When its latch is released, a chip test socket's lid must rise by itself to 105° and stay there. This spring does it; 3,000 are needed a year.

Datum: the hinge axis, with y back and z up, lid shut. The spring sits on the 1.5 mm hinge shaft, between lid lugs 10 mm apart. In the base, a well 7.9 mm wide goes down to z -7.4; its rear wall, at y 1.43, takes one end of the spring. The lid has a channel 8 mm wide running forward to y -7, with its roof at z 1.43, which takes the other end. The lid's weight turns it shut with about 3 N mm when level. Some torque must remain at 105°.

Little height and a long swing suit a torsion coil on the shaft itself. I coil it from 0.45 mm stainless spring wire, 2.85 mm across, which fits under the roof and in front of the wall. Its inside is 1.95 mm when wound up, still loose on the 1.5 mm shaft.

It has 10.25 turns at 0.58 mm pitch, about 6.4 mm long over the wire. The quarter turn sets the two straight 6 mm legs square to each other with the lid shut: one down the base's wall, one forward under the roof.

The rate is 190,000 x 0.00201 / (π x 2.4 x 10.25) = 4.9 N mm per radian. Wound up by 115° when shut, it gives nearly 10 N mm, about three times the lid's weight, and 10° of wind remains at 105°. The wire sees about 1,300 MPa, which is high, so its life is to be tested.

The part in CadQuery (millimetres):

```python
"""Lid spring. A right-hand torsion spring along z, as it sits with the lid shut.

Here z runs along the hinge axis, from the coil's first end; x is the brief's y (back) and y is its z (up).
"""

import cadquery as cq

COIL_WIRE, COIL_R, COIL_PITCH, COIL_TURNS, COIL_LEG = 0.45, 1.2, 0.58, 10.25, 6
COIL_L = COIL_PITCH * COIL_TURNS

coil = cq.Wire.makeHelix(COIL_PITCH, COIL_L, COIL_R).Edges()[0]
first_leg = cq.Edge.makeLine(cq.Vector(COIL_R, -COIL_LEG, 0), coil.startPoint())
last_leg = cq.Edge.makeLine(coil.endPoint(), cq.Vector(-COIL_LEG, COIL_R, COIL_L))
path = cq.Wire.assembleEdges([first_leg, coil, last_leg])

spring = (
    cq.Workplane("ZX", origin=(COIL_R, -COIL_LEG, 0))
    .circle(COIL_WIRE / 2)
    .sweep(path, isFrenet=True, transition="transformed")
)

result = spring
```
